- Carries a row of 20 magnets under a moving bogie and closes their magnetic circuit.
- Datum: middle of the row; x across, y along.
- Magnets: 100 mm across, 44 mm along, 10 mm thick, at 50 mm pitch with alternating poles. They are grade N42, with 1.3 T of remanence, and pass 6.5 mm above the stator's iron teeth. They are glued to the lower face, with a spacer grid between them.
- Above: a flat channel, 130 mm wide between its legs, with a 1 mm shim. M6 screws come down through both at x ±35, y ±150 and ±450, and reach 9 mm below the shim.
- A thin U-shaped cover goes over the magnets and is held from both sides by M4 screws at y ±475.
- Pull: 6.8 kN down over the whole row, about 0.44 T on average at the magnet faces.
- Outdoors, behind the cover. Three a year.

The piece must carry flux, so it is mild steel; aluminium or 304 stainless would leave the circuit open. Half of each magnet's flux, from 22 mm of its length, turns into the iron. It is densest where a magnet faces a tooth, well over the average: 1.3 × 10 / (10 + 6.5) = 0.79 T. With 10 mm of thickness that gives 0.79 × 22 / 10 = about 1.7 T in the iron. Mild steel saturates at about 2 T, so the bar carries the flux, but with little to spare, and must not be made thinner.

Bright flat bar, 110 × 10 mm, arrives flat enough to glue magnets on, and only needs sawing, drilling and tapping. The length of 1,010 mm leaves 8 mm beyond the end magnets, and the width leaves 5 mm on each side.

The eight M6 threads go right through. They lie in the 6 mm spaces between magnets, so no screw can press on one. Each carries 6.8 kN / 8 = 850 N. Two M4 threads in each edge, 10 mm deep at mid-thickness, hold the cover. Zinc plating protects the steel.

The model, in OpenSCAD:

```openscad
// Back iron.

$fn = 96;

iron_size = [110, 1010, 10];
iron_holes = [for (sx = [-1, 1], y = [-450, -150, 150, 450]) [sx * 35, y]];
cover_ys = [-475, 475];
cover_thread = 10;
eps = 0.01;

module back_iron() {
    w = iron_size[0];
    t = iron_size[2];

    difference() {
        translate([-w / 2, -iron_size[1] / 2, 0])
            cube(iron_size);

        for (p = iron_holes)
            translate([p[0], p[1], -eps])
                cylinder(r = 3, h = t + 2 * eps);

        for (s = [-1, 1], y = cover_ys)
            translate([s * (w / 2 + eps), y, t / 2])
                rotate([0, -s * 90, 0])
                    cylinder(r = 2, h = cover_thread + eps);
    }
}

back_iron();
```
